A scanner hangs under an aircraft and slides on from behind. This piece sits on top of the scanner and runs in the aircraft's slot; 150 a year.

Datum: the scanner's mounting face, at the middle of the slot, y to the rear. Two M4 threads lie in that face at y ±16. The aluminium slot is T-shaped: its mouth is 25 mm wide from z 1.5 to 4.5, its head 34.3 mm wide from z 4.5 to 11.65. It runs from y 28, where its edges are flared by 2 mm, to a shut end at y −31. The slot body's flat rear face reaches up to z 16 and should stop the scanner.

At y 0, z 8 a sprung 4 mm pin comes in from the aircraft's right and goes 3.75 mm past the slot's flank; a clamp screw presses from the left. The load is 59 N downward. The user pushes up to 100 mm below the slot, and it must not jam. Expect dust.

Jamming decides the material. A slide 56 mm long sticks when it is pushed further off than 56 / (2 x friction). Aluminium on aluminium, at about 0.5, allows 56 mm; acetal, at about 0.2, allows 140 mm. The user's 100 is safe once 40 mm are engaged; until then the hand must guide it. I mill the shoe from acetal.

The head is 34 mm wide and 7 high, with 0.15 mm of play to each flank and to the roof; the neck is 24 mm wide. The 59 N spread over both wings stay well below 1 MPa.

The front 10 mm of the head narrows by 5 mm a side, which steers it in and pushes the sprung pin back. A hole of 4.4 mm, 5.5 deep, then takes the pin. A step at the rear rises 3.5 mm above the head and meets the slot body's rear face. The screw heads and washers sink into 9.5 mm bores over a 5 mm seat.

The part in CadQuery (millimetres):

```python
"""Shoe. Acetal, so that it slides without cocking although the hand pushes far below it."""

import cadquery as cq

RECEIVER_L = 56
TEE_W = 34
TEE_NECK = 24
TEE_Z = (215.5, 222.5)
TEE_LEAD = 2
PLUNGER_Z = 219
PLUNGER_HOLE = (4.4, 5.5)
SHOE_STOP, SHOE_SEAT, SHOE_SCREWS, SHOE_WASHER = 4, 5, [(0, -16), (0, 16)], (4.3, 9, 0.8)
SEAM_Z = 190
LID_H = 16
PAD_H = 5
SHOE_Z = SEAM_Z + LID_H + PAD_H
CLEAR = {2: 2.2, 2.5: 2.7, 3: 3.4, 4: 4.5}

low, high = (z - SHOE_Z for z in TEE_Z)
front, rear = -RECEIVER_L / 2, RECEIVER_L / 2 + SHOE_STOP


def layer(half, bevel, z0, z1):
    return (
        cq.Workplane("XY", origin=(0, 0, z0))
        .polyline([(half, rear), (-half, rear), (-half, front + 10), (bevel - half, front), (half - bevel, front), (half, front + 10)])
        .close()
        .extrude(z1 - z0)
    )


# the bevels steer it in and push the plunger back
neck = layer(TEE_NECK / 2, TEE_LEAD, 0, low)
tee = layer(TEE_W / 2, 5, low, high)
stop = cq.Workplane("XY", origin=(0, rear - SHOE_STOP / 2, high)).box(TEE_W, SHOE_STOP, 3.5, centered=(True, True, False))
plunger_hole = (
    cq.Workplane("YZ", origin=(-TEE_W / 2, 0, PLUNGER_Z - SHOE_Z))
    .circle(PLUNGER_HOLE[0] / 2)
    .extrude(PLUNGER_HOLE[1])
)

shoe = (
    neck.union(tee)
    .union(stop)
    .copyWorkplane(cq.Workplane("XY", origin=(0, 0, high)))
    .pushPoints(SHOE_SCREWS)
    .cboreHole(CLEAR[4], SHOE_WASHER[1] + 0.5, high - SHOE_SEAT)
    .cut(plunger_hole)
)

result = shoe
```
